- Bolted across two of six terminals on a transformer coil, this sets the voltage ratio. It is moved by hand with the power off.
- Terminals: M8, with flat brass faces 16 across, all in one plane. They zigzag down in two columns 44 apart; each is 22.5 lower than the one before.
- Only terminals that follow each other may be joined. Two in the same column, 45 apart, must never be.
- Under each bolt head lies a heavy washer, 21 across.
- Unused terminals carry plugs 19 across.
- Current: 16.7 A, indoors, for decades without attention.
- 900 a year.

The safest guard against a wrong connection is a link that doesn't fit. Terminals that follow each other are √(44² + 22.5²) = 49.4 apart, so the two holes get exactly that pitch. They are 9 for M8, which allows about 1 mm of error in all. A pair in one column is 4.4 off and can't be bolted.

The outline is a plain slot shape 22 wide, so the 21 washer rests fully on copper. To the nearest plug almost 20 remain. It looks the same both ways round and both ways up, so it can't go on the wrong way round.

I cut it by laser from 3 mm copper and tin it, so that the contact faces stay good. Beside a hole 13 x 3 mm carry the current, at 0.43 A/mm². Heat is no issue; the thickness is there to keep the link flat under its bolts.

The part in CadQuery (millimetres):

```python
"""Tap link."""

import math
import cadquery as cq

TAP_Y, TAP_DZ, TAP_PITCH = 22, 25, 45  # the link spans 49.4, so it fits no two taps of one row
TAPS = [(TAP_Y * (-1) ** k, TAP_DZ + (2.5 - k) * TAP_PITCH / 2) for k in range(6)]  # 1 to 6 zigzag down the face
TAP_LINK_W = 22
TAP_LINK_T = 3
CLEARANCE = {4: 4.5, 5: 5.5, 6: 6.6, 8: 9, 10: 11, 12: 13.5, 16: 17.5}
LINKED_TAPS = TAPS[2:4]  # 3 and 4: the rated 10 kV
TAP_SPAN = math.dist(*LINKED_TAPS)

result = (
    cq.Workplane("XY")
    .slot2D(TAP_SPAN + TAP_LINK_W, TAP_LINK_W)
    .extrude(TAP_LINK_T)
    .faces(">Z")
    .workplane()
    .pushPoints([(-TAP_SPAN / 2, 0), (TAP_SPAN / 2, 0)])
    .hole(CLEARANCE[8])
)
```
